An electrical cabinet hangs beside the base of a food machine, and between the two walls this piece keeps the distance at an M5 bolt. The cabinet's wall is 1.5 mm sheet, the base's wall is 3 mm sheet, and their facing sides must stay 24 mm apart while the bolt clamps with about 4 kN. Grease and wash water reach the gap, and 120 pieces are needed a year.

Without a solid piece between them, the bolt would pull the thin wall in. A plain sleeve round the bolt takes the clamping force in compression and can't fall out.

The bore is 5.5 mm, which clears the M5 bolt. The outside is 12 mm, so the ends press on 89 mm² of sheet: 4,000 / 89 = 45 MPa. A sleeve of 8 mm would leave 26.5 mm² and press with 151 MPa, near the yield of 304 at 205.

The length is what matters, 24 mm with square ends, so the sleeve is turned from 304 bar, bored, parted off and then faced to length. It has no other features.

The model, in OpenSCAD:

```openscad
// Cabinet spacer.

$fn = 96;

bore = 5.5;  // clearance hole for M5
outside = 12;
wall_x = 316;
cabinet_x = -340;
width = -wall_x - cabinet_x;
eps = 0.01;

difference() {
    cylinder(d = outside, h = width);
    translate([0, 0, -eps])
        cylinder(d = bore, h = width + 2 * eps);
}
```
